This beam carries the sideways carriage of a take-out robot. Datum: middle of its top, x along it, y rearward. Size 20 rails, 1,560 mm long with M5 every 60 mm, lie at y ±55. An 80 mm square foot stands under x 90: M10 at 28 mm either side in x, four M12 on a 44 mm square dropped in from above, 6 mm dowels at y ±28. A steel plate, 80 × 62 mm and 12 mm thick, lies on the beam's floor under the heads of these M10 and M12. Plates close the ends at x ±792; a belt pulls them with up to 1.1 kN, 23 mm above the top. On the rear face at y 80, M5 screws hold a control box (x −600, −375, −150; z −25, −95), a tray (x 40, 260, 480, 700; z −31.5) and a regulator (x −53, 3; z −26). On top, M3 at x −645, −415, −185, y −26 hold a switch strip; an M8 transport pin enters at x 20, y −28. The carriage's middle travels from x −596 to 604; its 54 kg pull 130 mm left of that. 300 a year.

The carriage's weight pulls up to 780 mm beyond the foot's edge, so I want depth without weight: a 6063 extrusion, 160 × 120 mm, in three cells. Its 9.1 million mm⁴ hold the sag to 530 × 780³ / (3 × 70,000 × 9.1 million) = 0.13 mm.

The section puts metal where something is screwed on. The decks under the rails are 10 mm thick, which leaves 9 mm of M5 thread under each 1 mm deep rail seat. The rear wall is 8 mm for the box, tray and regulator; the front wall needs only 5. Both inner webs lie within 38.5 mm of the middle, so they stand on the foot.

A window of 88 × 65 mm in the top, between the rails, lets the foot's bolts and their 80 × 62 mm plate in. The foot sits in a milled seat 0.5 mm deep. One of its dowels gets a round hole and the other a slot, so their distance may scatter. Holes of 34 mm go through both sides near the ends.

The part in CadQuery (millimetres):

```python
"""Z beam."""

import cadquery as cq

CLEARANCE = {3: 3.4, 4: 4.5, 5: 5.5, 6: 6.6, 8: 9, 10: 11, 12: 13.5}
DOWEL_D = 6
DOWEL_SLOT = (1.5, DOWEL_D + 0.03)  # centres, width: of two dowels, the first locates a piece and the second only clocks it
LEAD_IN = 0.4
PAST = 0.5  # through holes run on past the wall


def grid(us, vs):
    return [(u, v) for u in us for v in vs]


def both(size):
    return (-size, size)


RAIL_PITCH = 60
RAIL_SEAT = 1
BEAM_L = 1600
BEAM_W = 160
BEAM_H = 120
BEAM_R = 8
END_T = 8
BEAM_CUT = BEAM_L - 2 * END_T
BEAM_WALL, BEAM_REAR, BEAM_DECK, BEAM_FLOOR, BEAM_WEB_Y = 5, 8, 10, 8, 36
Z_RAIL_Y, Z_RAIL_L, Z_SEAT_W = 55, 1560, 20.2
LIFT_D, LIFT_X, LIFT_Z = 34, 768, -78
FOOT_X = 90
FOOT_SEAT, FOOT_SEAT_DEPTH, FOOT_WINDOW, POCKET_R = (88, 88), 0.5, (88, 65), 8
FOOT_SQUARE = 44
FOOT_SPREAD = 28
FOOT_TOP, FOOT_FLOOR = FOOT_SEAT_DEPTH - BEAM_H, BEAM_FLOOR - FOOT_SEAT_DEPTH
PARK_X = -40
Z_LOCK_AT = (60, -28)
CAM_X = -415
CAM_Y = -26
CAM_HOLES = [(CAM_X + x, CAM_Y) for x in (-230, 0, 230)]
BOX_X = -650
BOX_HOLES = [(BOX_X + x, z - BEAM_H) for x, z in grid((50, 275, 500), (25, 95))]
REGULATOR_X = -25
REGULATOR_Z = 72 - BEAM_H
REGULATOR_HOLES = [(REGULATOR_X + x, REGULATOR_Z + 22) for x in both(28)]
TRAY_X = 20
TRAY_T = 2
TRAY_BACK = 48
Z_CHAIN_H = 38
CHAIN_LIFT = 0.5
Z_CHAIN_Z = -48
TRAY_Z = Z_CHAIN_Z - Z_CHAIN_H / 2 - CHAIN_LIFT - TRAY_T
TRAY_HOLES = [(TRAY_X + x, TRAY_Z + TRAY_BACK - 10) for x in (20, 240, 460, 680)]


def bar(y0, y1, z0, z1, r):
    """A bar as long as the beam, with rounded long edges."""
    return (
        cq.Workplane("XY")
        .box(BEAM_CUT, y1 - y0, z1 - z0)
        .edges("|X")
        .fillet(r)
        .translate((0, (y0 + y1) / 2, (z0 + z1) / 2))
    )


def pocket(size, z, depth):
    return (
        cq.Workplane("XY", origin=(FOOT_X, 0, z))
        .rect(*size)
        .extrude(depth)
        .edges("|Z")
        .fillet(POCKET_R)
    )


# Three cells: the webs stand on the foot, the thick decks carry the rails.
web, side = BEAM_WEB_Y + BEAM_WALL / 2, BEAM_W / 2
beam = (
    bar(-side, side, -BEAM_H, 0, BEAM_R)
    .cut(bar(BEAM_WALL - side, -web, BEAM_WALL - BEAM_H, -BEAM_DECK, 3))
    .cut(bar(web, side - BEAM_REAR, BEAM_WALL - BEAM_H, -BEAM_DECK, 3))
    .cut(bar(BEAM_WALL - web, web - BEAM_WALL, BEAM_FLOOR - BEAM_H, -BEAM_WALL, 2))
)

# rail seats and their M5 threads
beam = (
    beam.copyWorkplane(cq.Workplane("XY"))
    .pushPoints([(0, y) for y in both(Z_RAIL_Y)])
    .rect(BEAM_CUT, Z_SEAT_W)
    .cutBlind(-RAIL_SEAT)
)
beam = (
    beam.copyWorkplane(cq.Workplane("XY", origin=(0, 0, -RAIL_SEAT)))
    .rarray(RAIL_PITCH, 2 * Z_RAIL_Y, Z_RAIL_L // RAIL_PITCH, 2)
    .hole(5, BEAM_DECK - RAIL_SEAT + PAST)
)

# foot seat below, window above
beam = beam.cut(pocket(FOOT_SEAT, -BEAM_H, FOOT_SEAT_DEPTH))
beam = beam.cut(pocket(FOOT_WINDOW, -BEAM_WALL - 1, BEAM_WALL + 1))

# foot screws, bolts and first dowel, seen from below: local y is -Y
foot = cq.Workplane(cq.Plane(origin=(FOOT_X, 0, FOOT_TOP), xDir=(1, 0, 0), normal=(0, 0, -1)))
beam = (
    beam.copyWorkplane(foot)
    .pushPoints([(x, 0) for x in both(FOOT_SPREAD)])
    .hole(CLEARANCE[10], FOOT_FLOOR + PAST)
)
beam = (
    beam.copyWorkplane(foot)
    .rarray(FOOT_SQUARE, FOOT_SQUARE, 2, 2)
    .hole(CLEARANCE[12], FOOT_FLOOR + PAST)
)
beam = (
    beam.copyWorkplane(foot)
    .pushPoints([(0, FOOT_SPREAD)])
    .cskHole(DOWEL_D, DOWEL_D + 2 * LEAD_IN, 90, FOOT_FLOOR + PAST)
)

# the slot for the second dowel points at the first
centres, width = DOWEL_SLOT
mouth = width + 2 * LEAD_IN
second = cq.Workplane("XY", origin=(FOOT_X, FOOT_SPREAD, FOOT_TOP))
beam = beam.cut(second.slot2D(centres + width, width, 90).extrude(FOOT_FLOOR + PAST))
beam = beam.cut(
    second.slot2D(centres + mouth, mouth, 90)
    .workplane(offset=LEAD_IN)
    .slot2D(centres + width, width, 90)
    .loft(ruled=True)
)

# lock and cam holes in the top
top = cq.Workplane("XY")
beam = (
    beam.copyWorkplane(top)
    .pushPoints([(PARK_X + Z_LOCK_AT[0], Z_LOCK_AT[1])])
    .hole(CLEARANCE[8], BEAM_WALL + PAST)
)
beam = beam.copyWorkplane(top).pushPoints(CAM_HOLES).hole(3, BEAM_WALL + PAST)

# M5 threads in the rear wall for the box, tray and regulator
rear = cq.Workplane("XZ", origin=(0, BEAM_W / 2, 0))
beam = (
    beam.copyWorkplane(rear)
    .pushPoints([*BOX_HOLES, *TRAY_HOLES, *REGULATOR_HOLES])
    .circle(5 / 2)
    .cutBlind(BEAM_REAR + PAST)
)

# lifting holes through the front and rear walls
LIFT_HOLES = [(x, LIFT_Z) for x in both(LIFT_X)]
beam = (
    beam.copyWorkplane(rear)
    .pushPoints(LIFT_HOLES)
    .circle(LIFT_D / 2)
    .cutBlind(BEAM_REAR + PAST)
)
beam = (
    beam.copyWorkplane(cq.Workplane("XZ", origin=(0, -BEAM_W / 2, 0)))
    .pushPoints(LIFT_HOLES)
    .hole(LIFT_D, BEAM_WALL + PAST)
)

result = beam
```
